- Housing of a built-in motor that spins a wafer rotor: it holds the stator and keeps two bearing flanges in line. 80 a year.
- Datum: the front flange's inner face. The rear flange's is 110 behind it.
- Each flange has a spigot of 85, 3 long, and four M5 screws on a circle of 95, at 45 degrees to the vertical.
- The stator is 85 across. Its stack starts 69 behind the datum and is 13 long; the end windings stand out 5.5 each way, up to 79 across. It is put in from the rear and glued.
- Torque 1.4 N m, 3.9 at peak.
- Two cables leave at the top, 93 behind the datum and 11 either side of the middle, through glands with M12 x 1.5 threads, 15 across flats.
- A protective earth wire with an M4 ring terminal must reach bare metal.
- The barrel passes through an opening 107 wide. Dry air.

Both spigots and the stator must share one axis, so this is a turned part. I choose 6061 aluminium, which carries the stator's heat away and can be anodised.

The outside is 105 mm, which passes the opening. The seats are bored to 85.05 mm, so the wall is 10 mm and the M5 threads sit in its middle with 2.5 mm on either side.

From 4 to 69 mm the bore narrows to 81 mm. Its rear edge is the shoulder that the stator's stack meets, and the windings still clear it by 1 mm all round.

At the top a milled flat, 18 mm long, gives both glands a square seat and leaves at least 6 mm of wall for their threads. The earth screw sits over the narrow bore, where the wall is thicker, which leaves about 2 mm under its blind hole. Its 14 mm spot face stays free of anodising.

The model, in OpenSCAD:

```openscad
// Motor barrel. The front flange's inner face lies on z = 0; z runs to the rear, and y points up.
// The constants in _Y count from a point in the machine: less BARREL_Y, they are heights in z here.

$fn = 96;
eps = 0.01;

SIDES = [-1, 1];
CORNERS = [45, 135, 225, 315];
PITCH = [[3, 0.5], [4, 0.7], [5, 0.8], [6, 1], [8, 1.25], [10, 1.5], [12, 1.75]];
MOTOR_Y = 334;
FLANGE_T = 22;
BARREL_D = 105;
BARREL_L = 110;
BARREL_Y = MOTOR_Y + FLANGE_T;
TIE_SCREWS = [for (a = CORNERS) 47.5 * [cos(a), sin(a)]];
STATOR_Y = 425;
STATOR_D = 85;
// phases on the left, Hall sensors on the right
LEAD_X = 11;
LEAD_Y = 449;
GLAND_THREAD = [12, 1.5];
GLAND_SEAT = 18;
GLAND_Z = 48.5;
EARTH_Y = 405;
EARTH_SEAT = 14;
EARTH_Z = BARREL_D / 2 - 1;

r = BARREL_D / 2;
seat = (STATOR_D + 0.05) / 2;
shoulder = STATOR_Y - BARREL_Y;

// Turns z to +y.
module aft(y, x = 0, z = 0) {
    translate([x, y, z]) rotate([-90, 0, 0]) children();
}

module down(z, x = 0, y = 0) {
    translate([x, y, z]) rotate([180, 0, 0]) children();
}

// Hole from z = 0 down.
module drill(d, depth) {
    translate([0, 0, -depth]) cylinder(d = d, h = depth + eps);
}

module tap_blind(m, depth) {
    pitch = lookup(m, PITCH);
    drill(m, depth);
    drill(m - pitch, depth + 2.5 * pitch);
}

module block(w, h, z0, z1) {
    translate([-w / 2, -h / 2, z0]) cube([w, h, z1 - z0]);
}

difference() {
    rotate_extrude($fn = 360)
        polygon([
            [seat, 0.5], [seat + 0.5, 0], [r, 0], [r, BARREL_L],
            [seat + 0.5, BARREL_L], [seat, BARREL_L - 0.5],
            [seat, shoulder], [seat - 2, shoulder], [seat - 2, 4], [seat, 4]
        ]);

    for (p = TIE_SCREWS) {
        translate([p.x, p.y, BARREL_L]) tap_blind(5, 10);
        down(0, p.x, p.y) tap_blind(5, 10);
    }

    // seat of the leads' glands
    aft(0, 0, LEAD_Y - BARREL_Y) block(BARREL_D, GLAND_SEAT, GLAND_Z, r + eps);
    for (side = SIDES)
        aft(GLAND_Z, side * LEAD_X, LEAD_Y - BARREL_Y) drill(GLAND_THREAD[0], 12);

    // bare face for the protective earth
    aft(r, 0, EARTH_Y - BARREL_Y) drill(EARTH_SEAT, r - EARTH_Z);
    aft(EARTH_Z, 0, EARTH_Y - BARREL_Y) tap_blind(4, 7);
}
```
